- Platform on top of a scissor lift; passes a 30 kg tote's weight from four posts to the linkage. 1,500 a year.
- Datum: centre of the underside, x forward.
- Posts on top: (±143, ±190), two M5 each at ±10 mm in x.
- Spine on top: M5 at x ±60 and ±174, y 0.
- Front hinge lugs below: M4 at x 144 and 172, y ±155.
- Rear rollers bear on the underside at y ±160 to ±175. They move from x -158, lift down, to x -46, lift up.
- Keepers below: M4 at x -28 and -176, y ±134.
- M12 sensor through (136, -22).
- An aerial stands from x 201 at y 108. Covers lie 63 mm below, beyond x ±185.
- Worst case: lift up, 74 N on each post.

The rollers need a smooth, hard underside, so the deck is 2 mm steel sheet, laser-cut and folded.

With the lift up, the rear posts stand 97 mm behind the rollers. Each then bends its side of the deck with 74 N x 97 mm = 7.2 N m. The flat 85 mm strip beside the opening would see about 125 MPa. The deck only rests on the rollers and can tilt over them, with its hinge 205 mm further forward, so the post would sink nearly 6 mm. A side flange standing 15 mm high brings this to about 55 MPa and 0.2 mm. It points up, out of the rollers' way.

The end flanges hang down 18 mm and stiffen the deck crosswise. At x ±188 they clear the aerial.

Two openings of 270 x 96 mm take out 0.8 kg where no load runs. They end at y ±120, well inside the rollers' tracks. All screw holes are cut with the outline.

The model, in build123d:

```python
"""Deck."""

import math
from build123d import *

def four(x, y):
    return [(x, y), (x, -y), (-x, y), (-x, -y)]


def polar(r, angle):
    return r * math.cos(math.radians(angle)), r * math.sin(math.radians(angle))


ARM_L = 320
ARM_T = 8
ARM_GAP = 1.5
OUTER_Y = 170
STAGE_LOW = 46
MIDDLE_Y = OUTER_Y - ARM_T - ARM_GAP
INNER_Y = MIDDLE_Y - ARM_T - ARM_GAP
ANGLE_LOW = math.degrees(math.asin(STAGE_LOW / ARM_L))
SPAN = polar(ARM_L, ANGLE_LOW)[0]
FRONT = SPAN / 2
SENSOR_D = 12
DECK_T = 2
DECK_X = 188
DECK_Y = 205
DECK_LIP = 15
DECK_SKIRT = 140
DECK_DROP = 20
DECK_WINDOW = (72, 270, 96)  # middle, length, width
LUG_PITCH = 28
LUG_SCREWS = [(FRONT + u, y) for y in (INNER_Y + ARM_T / 2, -INNER_Y - ARM_T / 2) for u in (LUG_PITCH / 2, -LUG_PITCH / 2)]
KEEPER_X = -102
KEEPER_Y = 134
KEEPER_L = 160
KEEPER_LEG = 12
KEEPER_SCREWS = [(KEEPER_X + u * (KEEPER_L - KEEPER_LEG) / 2, y) for y in (KEEPER_Y, -KEEPER_Y) for u in (1, -1)]
LEG_X = 143
LEG_Y = 190
LEG_PITCH = 20
LEG_SCREWS = [(x + u, y) for x, y in four(LEG_X, LEG_Y) for u in (LEG_PITCH / 2, -LEG_PITCH / 2)]
HORN_SCREWS = (60, 174)
HORN_FEET = [(end * x, 0) for end in (1, -1) for x in HORN_SCREWS]
TOTE_SENSOR_AT = (136, -22)
CLEAR = {3: 3.4, 4: 4.5, 5: 5.5, 6: 6.6, 8: 9}
Z = Vector(0, 0, 1)


def bent_section(points, thickness, plane):
    """The section of a bent sheet from its middle line; the inside radius is one thickness."""
    with BuildSketch(plane) as sketch:
        with BuildLine():
            FilletPolyline(points, radius=1.5 * thickness)
        trace(line_width=thickness)
    return sketch.sketch


DECK_FLAT_X, DECK_FLAT_Y = DECK_X - 2 * DECK_T, DECK_Y - 2 * DECK_T
DECK_HOLES = [(LUG_SCREWS + KEEPER_SCREWS, CLEAR[4]), (LEG_SCREWS + HORN_FEET, CLEAR[5]), ([TOTE_SENSOR_AT], SENSOR_D + 0.3)]
DECK_SIDE_X = DECK_FLAT_X - 6


def deck_floor():
    """The deck's flat middle, with a relief beside each flange."""
    with BuildSketch() as floor:
        Rectangle(2 * DECK_SIDE_X, 2 * DECK_FLAT_Y)
        Rectangle(2 * DECK_FLAT_X, 2 * DECK_SKIRT)
        RectangleRounded(2 * DECK_FLAT_X - 4, 2 * DECK_FLAT_Y - 8, 3)
        with Locations((-10, DECK_WINDOW[0]), (-10, -DECK_WINDOW[0])):
            RectangleRounded(*DECK_WINDOW[1:], 20, mode=Mode.SUBTRACT)
        for places, d in DECK_HOLES:
            with Locations(*places):
                Circle(d / 2, mode=Mode.SUBTRACT)
    return floor.sketch


mid = DECK_T / 2
with BuildPart() as deck:
    extrude(deck_floor(), DECK_T, dir=Z)
    for side in (1, -1):  # the side flanges stand up, the end flanges hang down
        extrude(bent_section([(side * (DECK_FLAT_Y - 1), mid), (side * (DECK_Y - mid), mid), (side * (DECK_Y - mid), DECK_LIP)], DECK_T, Plane.YZ), DECK_SIDE_X, both=True)
        extrude(bent_section([(side * (DECK_FLAT_X - 1), mid), (side * (DECK_X - mid), mid), (side * (DECK_X - mid), DECK_T - DECK_DROP)], DECK_T, Plane.XZ), DECK_SKIRT, both=True)

result = deck.part
```
